- Pillar between a switch cubicle's steel bulkhead and the front plate of its spring mechanism. Three of one kind hold the plate; one of them is also a pivot. Distances in mm from the bulkhead.
- The plate's back lies at 122. It is 5 thick and has holes for M8 bolts, 20 long.
- The pivot pillar carries, from the bulkhead outward: a pawl 15 thick, bored 16.2, at 0.5 to 15.5; a loose sleeve, bored 17, at 15.8 to 99.3; a lever 10 thick, bored 12.1, at 99.8 to 109.8; and a sleeve 12 long, bored 12.2, between lever and plate.
- Both pivoting parts must swing freely with the plate bolted tight.
- The lever's spring loads the pillar with about 1,030 N (estimated), the pawl with about 500 N.
- The cubicle is powder coated with the pillars in place.
- Two cubicles a station: 1,200 pillars a year.

One pillar serves as spacer and as pivot, so there is a single part to make and none can be fitted in the wrong place. It is turned from S355, which can be welded to the bulkhead.

The weld needs room in the pawl, which starts 0.5 mm from the bulkhead with 0.1 mm of room round the shank: a fillet of 3 mm round the foot would reach 2.4 mm into a plain bore, and the pawl couldn't go home. As drawn, the bore is plain. I therefore ask the pawl's designer to countersink it on the bulkhead's side, 4 mm deep at 45° to a mouth of 24.2 mm, before any are made, and I keep the fillet to 3 mm. The countersink then clears the weld by 0.7 mm even with the pawl pushed against the bulkhead. It leaves 11 mm of plain bore, which the pawl's 500 N loads with 500/(11 × 16) = 2.8 MPa.

The shank of 16 mm fits the pawl's bore. At 99.6 mm it steps down to a journal of 12 mm for the lever. The journal is 22.4 mm long, while lever and sleeve take 22 mm. The plate therefore clamps on the pillar's end, and the lever keeps 0.4 mm of play.

The end is tapped M8, 26 mm deep. That leaves a wall of 2 mm in the journal, so I check it there. If the plate took the whole spring load, 17.2 mm from the lever's middle, the stress would be 1,030 × 17.2/136 = 130 MPa. The pawl pushes close to the bulkhead, where it hardly bends the pillar.

The pivot pillar is masked over its whole length during coating, or lever and pawl would bind: the pawl goes on over the free end, and a coat of 0.1 mm all round would take up its 0.2 mm of clearance anywhere on the shank. The end faces and tapped holes of all three pillars are masked too.

The model, in FreeCAD:

```python
"""Mechanism pillar."""

import FreeCAD as App
import Part
from FreeCAD import Vector

BULKHEAD_Y = 168
FRONT_PLATE_Y = 41
PLATE_T = 5
CAM_Y = 70
CAM_T = 10
PILLAR_D = 16
PILLAR_JOURNAL = 12
PILLAR_L = BULKHEAD_Y - FRONT_PLATE_Y - PLATE_T
DETENT_Y = CAM_Y - CAM_T - 1.8
TAPPED = 26


def rod(d, start, end):
    """A cylinder along z between two heights."""
    return Part.makeCylinder(d / 2, end - start, Vector(0, 0, start))


# The fillet weld round the foot is 3 mm at most: it needs the countersink that the pawl's bore is still to get
part = rod(PILLAR_D, 0, BULKHEAD_Y - DETENT_Y - CAM_T - 0.2)
part = part.fuse(rod(PILLAR_JOURNAL, 0, PILLAR_L)).removeSplitter()
part = part.cut(rod(8, PILLAR_L - TAPPED, PILLAR_L))

result = part
Part.show(result)
```
